Motor leads leave a robot's cast column through a round window, 45 mm across, and each of the four leads runs in its own conduit. This part closes the window and holds the conduits' fittings. It sits on a milled face about 73 mm across, which has four M4 threads on a 60 mm circle, at 45° to the vertical. Each fitting has an M12×1.5 thread 8 mm long, seals on a 14.6 mm collar and is tightened by a hexagon of 15 mm across flats. The threads must come out inside the window. Conduits get tugged when crews move the rig. 100 are needed each year.

A flat disc does the job: S235, 4 mm thick, cut by laser and tapped in a jig. It is 72 mm across, so it ends just inside the edge of the milled face. Steel is chosen because the fittings screw straight into it, and 4 mm gives between two and three turns of the 1.5 mm pitch.

The four fittings sit on a 30 mm circle. Their threads then reach 21 mm from the centre, inside the window's 22.5 mm. Neighbours are 21.2 mm apart, and a 15 mm hexagon measures 17.3 mm over its corners, so they clear each other by about 4 mm. The fittings are turned 45° from the M4 holes, so every screw head lies in the gap between two fittings, where a key can reach it.

CAD program (FreeCAD, mm):

```python
"""Gland plate."""

import math
import FreeCAD as App
import Part
from FreeCAD import Vector

CLEARANCE = {3: 3.4, 4: 4.5, 5: 5.5, 6: 6.6, 8: 9, 10: 11, 12: 13.5, 16: 18}


def ring(diameter, count, start=0):
    return tuple((diameter / 2 * math.cos(a), diameter / 2 * math.sin(a)) for a in (math.radians(start + 360 * k / count) for k in range(count)))


GLAND_PLATE_D = 72
GLAND_PLATE = 4
BRANCH_FITTING_THREAD = 12
GLAND_PLATE_THREADS = (ring(30, 4, 90), BRANCH_FITTING_THREAD)


def drill(piece, *groups):
    """Cuts groups of through holes in the piece."""
    cutters = [Part.makeCylinder(d / 2, GLAND_PLATE + 2, Vector(x, y, -1))
               for spots, d in groups for x, y in spots]
    return piece.cut(cutters)


WINDOW_PLATE_HOLES = (ring(GLAND_PLATE_D - 12, 4, 45), CLEARANCE[4])


def window_plate(*threads):
    plate = Part.makeCylinder(GLAND_PLATE_D / 2, GLAND_PLATE)
    return drill(plate, WINDOW_PLATE_HOLES, *threads)


result = window_plate(GLAND_PLATE_THREADS)
Part.show(result)
```
